On top of our vacuum pump, this housing joins the inlet flange to the port in the pump's body and encloses the inlet valve. Datum: the flange's vertical axis on the body's flat pad; x right, y back, in mm.

- Body: 24 mm port at (11, −37); M6 threads at (±41, −60) and (±41, 13). The lifting post's M8 stud enters the body at (38, 28). A gasket, 0.9 mm when clamped, lies on the pad.
- Flange: M33 × 1.5 spigot, 13 mm long, under a 46 mm collar that seats 33 mm above the pad on a 33 × 2.5 O-ring.
- Valve: a 28 mm disc, 1.8 mm thick, shuts upwards against the spigot's end and drops 6 mm to open.

The inside is under full vacuum, with 1 bar outside. Gas may be damp, and nothing may flake into it. Build 3,000 a year.

Flange and port are 37 mm apart lengthwise and 11 mm across, so the housing is a hood over both: 57 × 82 mm outside, with a 50 × 75 mm room open at the bottom. The open disc still stands about 12 mm above the pad, and gas can turn sideways to the port.

Pressure die casting in A380 suits 3,000 a year and the even 3.5 mm walls, and the bare aluminium has no coating to flake. One bar on the 50 mm span gives about 0.1 × 50² / (2 × 3.5²) = 10 MPa, before counting the seven fins along the roof.

A 46 mm boss rises to the flange's collar. Its bore is 11.5 mm long, so the 13 mm spigot reaches 1.5 mm into the room and the disc seats clear of the roof. A recess 1.9 mm deep squeezes the O-ring by 24%. The 98 × 104 mm plate is 5 mm thick and takes the four screws and the post's stud outside the hood.

CAD program (CadQuery, mm):

```python
"""Inlet housing. The origin is the middle of the plate's underside, 0.9 mm above the body's pad; the flange's axis stands at y = 15."""

import cadquery as cq

DIE_DRAFT = 1.5
SKIM = 0.6
INLET_SIZE = (98, 104)
INLET_T = 5
INLET_SCREWS, POST_AT = [(x, y) for x in (-41, 41) for y in (-45, 28)], (38, 43)  # the post's stud goes through the plate into the pump's body
POST_HOLE = 8.5
HOOD_SIZE, HOOD_Y, HOOD_H, HOOD_WALL, HOOD_NOSE = (57, 82), -3, 24, 3.5, 18
FINS, FIN_PITCH, FIN_T, FIN_Y, FIN_L, FIN_H = 7, 9.3, 3.6, -6, 80, 29
BOSS_D, NECK_Y, NECK_Z = 46, 15, 32
NIPPLE_THREAD = (33, 1.5)
RING_SEAT = 1.9


def level(z):
    return cq.Workplane("XY", origin=(0, 0, z))


def tapered(at, size, r, height, draft):
    """A rounded block with draft."""
    section = cq.Sketch().rect(*size).vertices().fillet(r)
    return cq.Workplane("XY", origin=at).placeSketch(section).extrude(height, taper=draft)


def hood(wall=0, foot=0):
    """The inlet housing's hood, or with wall the room under it."""
    nose, top = HOOD_Y - HOOD_SIZE[1] / 2 + wall, HOOD_H - wall
    body = tapered((0, HOOD_Y, foot), (HOOD_SIZE[0] - 2 * wall, HOOD_SIZE[1] - 2 * wall), 7 - wall, top - foot, 2 + wall / 3)
    slope = (
        cq.Workplane("YZ")
        .polyline([(nose - 1, 6 - wall / 2), (nose + HOOD_NOSE - wall / 2, top), (nose - 1, top)])
        .close()
        .extrude(HOOD_SIZE[0], both=True)
    )
    return body.cut(slope)


def inlet_casting():
    casting = tapered((0, 0, -SKIM), INLET_SIZE, 7, INLET_T + SKIM, 3).union(hood())
    for k in range(FINS):
        casting = casting.union(
            tapered(((k - FINS // 2) * FIN_PITCH, FIN_Y, INLET_T), (FIN_T, FIN_L), 1.5, FIN_H - INLET_T, DIE_DRAFT)
        )
    neck = cq.Solid.makeCone(
        BOSS_D / 2 + 0.4, BOSS_D / 2 - 0.4, NECK_Z + SKIM - INLET_T, pnt=cq.Vector(0, NECK_Y, INLET_T)
    )
    return casting.union(cq.Workplane(obj=neck)).cut(hood(HOOD_WALL, -SKIM))


result = (
    inlet_casting()
    .intersect(cq.Workplane("XY").box(200, 200, NECK_Z, centered=(True, True, False)))
    .copyWorkplane(level(NECK_Z))
    .pushPoints([(0, NECK_Y)])
    .hole(NIPPLE_THREAD[0], NECK_Z - HOOD_H + HOOD_WALL)
    .copyWorkplane(level(NECK_Z))
    .pushPoints([(0, NECK_Y)])
    .hole(NIPPLE_THREAD[0] + 6, RING_SEAT)
    .copyWorkplane(level(INLET_T))
    .pushPoints(INLET_SCREWS)
    .hole(6.6, INLET_T)
    .copyWorkplane(level(INLET_T))
    .pushPoints([POST_AT])
    .hole(POST_HOLE, INLET_T)
)
```
